An electrician working alone has to take the cover off our wall-mounted car charger. Two snap hooks hold it on each side, and both hooks of one side should come free in a single push. Please design the hand tool for that. One is supplied with every charger, 100,000 a year.

The hooks are reached through two vents in the side of the backplate, 116 mm apart and 6 mm wide. Each vent's upper end is 35 mm from the wall, right under the catch. At that height the hook's outer face lies 4.4 mm inside the backplate's surface, which is straight between the vents and leans outward by 21° away from the wall. A hook lets go once it has moved 1.2 mm inward.

The hooks are polycarbonate strips, 13 mm wide, 1.6 mm thick at the tip and 2.0 mm at the root, free over 20 mm or more. Pushing them much further than needed could overstrain them. The tool may be used in frost.

Two hooks must move together and by a limited amount, which a screwdriver can't do. The tool is a flat bar with two prongs 116 mm apart.

The prongs are 4 mm wide, which leaves 1 mm on each side in the vents, and 6.5 mm long. With 4.4 mm to reach the hook, 2.1 mm of push remains for the 1.2 mm needed. Held at the vents' upper ends, the bar then meets the backplate and stops, so the hooks aren't bent further.

Pushing a hook that far takes at most about 3 × 2,300 × 8.7 × 2.1 / 20³ = 16 N, reckoned with the root's thickness throughout. If the hand presses in the middle, each half of the bar is a 58 mm lever. The bar is 12 mm deep in that direction and 2.5 mm thick, so it sees 16 × 58 / 60 = 15 MPa. Glass-filled nylon carries that easily.

It is stiffness that sets the depth. At the 1.2 mm where a hook lets go, it pushes back with up to 9 N, and a bar only 8 mm deep, in moist nylon of 6,000 MPa, would bow by 9 × 58³ / (3 × 6,000 × 107) = 0.9 mm. Its middle would meet the backplate when the prongs had pushed the hooks by just 2.1 − 0.9 = 1.2 mm, with nothing to spare. The bar of 12 mm, pressed until it stops with some 13 N on each prong, bows by 13 × 58³ / (3 × 6,000 × 360) = 0.4 mm and leaves 1.7 mm of push.

The whole tool is one flat shape with 1 mm corner radii, moulded in a simple two-part mould parted at one face.

The model, in CadQuery:

```python
"""Release tool. Supplied loose, and laid on the charger's top cable entries. Its prongs reach through two vents and free both hooks of one side; the bar stops them on the backplate."""

import cadquery as cq

HOOK_YS = (89, 205)
TOOL_W, TOOL_T, PRONG_W, PRONG_L = 12, 2.5, 4, 6.5


pitch = HOOK_YS[1] - HOOK_YS[0]
x_out, x_in = (pitch + PRONG_W) / 2, (pitch - PRONG_W) / 2
y_bar, y_tip = TOOL_W / 2, TOOL_W / 2 + PRONG_L

shape = (
    cq.Sketch()
    .polygon(
        [
            (-x_out, -y_bar),
            (x_out, -y_bar),
            (x_out, y_tip),
            (x_in, y_tip),
            (x_in, y_bar),
            (-x_in, y_bar),
            (-x_in, y_tip),
            (-x_out, y_tip),
            (-x_out, -y_bar),
        ]
    )
    .vertices()
    .fillet(1)
)
tool = cq.Workplane("XY").placeSketch(shape).extrude(TOOL_T, taper=1)

result = tool
```
